A piston rod lifts this piece 5.5 mm, and it must draw three gripper jaws inward together by 2.5 mm. It also sets their common centre. Heights are from the rod's end, with the piston down.

- Rod: 18 mm, with a socket 10 mm wide and 3.5 mm deep and an M5 thread below it.
- Guide: a 52 mm bore, floor at −0.5 mm, with a 3 mm chamfer in its corner. Play about 0.02 mm. Room above ends at 30 mm.
- Jaws at 120°, undersides at 13.5 mm: heads 19.95 mm wide, tails opposite 7.95 mm, crossing at the axis.
- Each head has a 6 mm groove in both flanks, leaving a 12 mm web. The grooves lean outward 25° from the axis; their centre is at radius 18.5 mm at the underside when open.
- Force: 1,131 N up, 979 N down; 808 N radially at each jaw. One jaw may touch first and push it sideways.
- Greased, 5 to 40 °C.
- Yearly need: 300.

Six keys have to slide under load and stay in step, so they are all one piece of 42CrMo4. It is turned as a cup and slotted, and the three ramps are milled in one clamping. Then it is hardened and ground.

The result is a round crown of three forks, 51.98 mm across. The prongs' outer edges run in the bore level with the jaws, so a side load goes straight into the guide.

The disc is 7 mm thick and stays 1 mm below the jaws when raised. The crown is 23.5 mm high, which leaves 1 mm under the roof. With the jaws open the keys engage over 10 mm of height. Two keys biting 3.5 mm deep and 11 mm long give 77 mm², so the closing pressure is 808/cos 25°/77 = 12 MPa.

The forks are 13 mm wide inside to clear the web. Gaps of 11 mm between them pass the tails. The screw head is sunk flush into the disc.

The part in CadQuery (millimetres):

```python
"""Slider. A round crown of three forks. The six prongs are the keys, and their outer edges run in the body's bore."""

from math import cos, radians, sin, tan
import cadquery as cq

outer_d = 85
cylinder_h = 28
body_h = 28
lead_in = 0.5
jaw_angles = (0, 120, 240)
play = 0.02  # in height and on the keys: each jaw is ground and lapped to its own channel and fork
slider_play = 0.02  # lapped into the body, with room for the aluminium to shrink round it in the cold
ramp = 25  # from the axis
cam_r = 18.5  # middle of the cam groove at the underside of an open jaw
cam_w = 6
root_fillet = 0.5  # in the corners of hardened faces
pocket_d = 52  # the slider's guide
pocket_corner = 3  # chamfer, to clear the one in the guide's corner
channel_depth = 13
slider_d = pocket_d - slider_play
slider_h = 23.5
slider_t = 7  # of its disc
slider_lift = 1.5  # its underside above body_z, with the piston down
pilot_d = 10
pilot_h = 3
pilot_play = 0.03
cup_d = 25  # on the disc; it widens with the ramp
fork_gap = 13
tail_gap = 11  # between two forks, for a jaw's tail
gap_fillet = 1
fork_fillet = 1.5
runout_w = 6  # along the root of a fork's inner flank
runout_len = 39  # between the centres of its ends
runout_depth = 0.5  # into the disc
key_t = cam_w - play
slider_hole_d = 5.5
slider_cbore_d = 10
slider_seat_z = 2
body_z = cylinder_h
cover_z = body_z + body_h
jaw_z = cover_z - channel_depth
slider_z = body_z + slider_lift
slider_cam_z = jaw_z - slider_z  # the jaws' underside above the slider's


def on_ramp(along, across, z=0):
    """(x, z) of a point along the cam's middle line and across it, outward; z is the jaws' underside."""
    s, c = sin(radians(ramp)), cos(radians(ramp))
    return cam_r + along * s + across * c, z + along * c - across * s


def ramp_at(height, across, z=0):
    """How far along the ramp a flank reaches that height."""
    return (height - z + across * sin(radians(ramp))) / cos(radians(ramp))


def fork_root():
    """How far along the ramp the floor of the run-out lies, at the root of a fork's inner flank."""
    fillet_z = slider_t - runout_depth + fork_fillet
    return ramp_at(fillet_z, -key_t / 2 - fork_fillet, slider_cam_z) - fork_fillet


def lanes(head, tail, floor, corner):
    """What the three jaws sweep above a floor: from the axis outward, a wide lane for each head and a narrow one for each tail."""
    head_lane, tail_lane = (
        cq.Workplane("YZ")
        .center(0, floor + outer_d / 2)
        .rect(width, outer_d)
        .extrude(length)
        .edges("|X and <Z")
        .fillet(corner)
        for width, length in ((head, outer_d), (tail, -outer_d))
    )
    lane = head_lane.union(tail_lane)
    return [lane.rotate((0, 0, 0), (0, 0, 1), a) for a in jaw_angles]


def inner_flank():
    """The room inside a fork, standing on the run-out at its root; the flank is its side toward +X."""
    return (
        cq.Workplane("XY")
        .center(-runout_w / 2, 0)
        .slot2D(runout_len + runout_w, runout_w, 90)
        .extrude(slider_d)
        .faces("<Z")
        .edges()
        .fillet(fork_fillet)
    )


r, pilot, cup = slider_d / 2, (pilot_d - pilot_play) / 2, cup_d / 2
cup_top = cup + (slider_h - slider_t) * tan(radians(ramp))
outer_x, outer_z = on_ramp(0, key_t / 2, slider_cam_z)
inner_x, inner_z = on_ramp(fork_root(), -key_t / 2, slider_cam_z)

slider = (
    cq.Workplane("XZ")
    .moveTo(0, -pilot_h)
    .lineTo(pilot - lead_in, -pilot_h)
    .lineTo(pilot, lead_in - pilot_h)
    .lineTo(pilot, -root_fillet)
    .tangentArcPoint((pilot + root_fillet, 0), relative=False)
    .lineTo(r - pocket_corner, 0)
    .lineTo(r, pocket_corner)
    .lineTo(r, slider_h - lead_in)
    .lineTo(r - lead_in, slider_h)
    .lineTo(cup_top, slider_h)
    .lineTo(cup, slider_t)
    .lineTo(0, slider_t)
    .close()
    .revolve(360, (0, 0), (0, 1))
)
for gap in lanes(fork_gap, tail_gap, slider_t, gap_fillet):
    slider = slider.cut(gap)

# Each fork's outer flank runs on down through the disc, and lets the air under it pass
outside = (
    cq.Workplane("XY")
    .box(r, slider_d, slider_d, centered=(False, True, True))
    .rotate((0, 0, 0), (0, 1, 0), ramp)
    .translate((outer_x, 0, outer_z))
)
room = inner_flank().rotate((0, 0, 0), (0, 1, 0), ramp).translate((inner_x, 0, inner_z))
for a in jaw_angles:
    slider = slider.cut(outside.rotate((0, 0, 0), (0, 0, 1), a))
    slider = slider.cut(room.rotate((0, 0, 0), (0, 0, 1), a))

slider = (
    slider.copyWorkplane(cq.Workplane("XY", origin=(0, 0, slider_t)))
    .pushPoints([(0, 0)])
    .cboreHole(slider_hole_d, slider_cbore_d, slider_t - slider_seat_z)
)
seat = slider.edges("%CIRCLE").filter(lambda e: abs(e.Center().z - slider_seat_z) < 1e-4)
slider = seat.sort(lambda e: e.radius())[-1].fillet(root_fillet)

result = slider
```
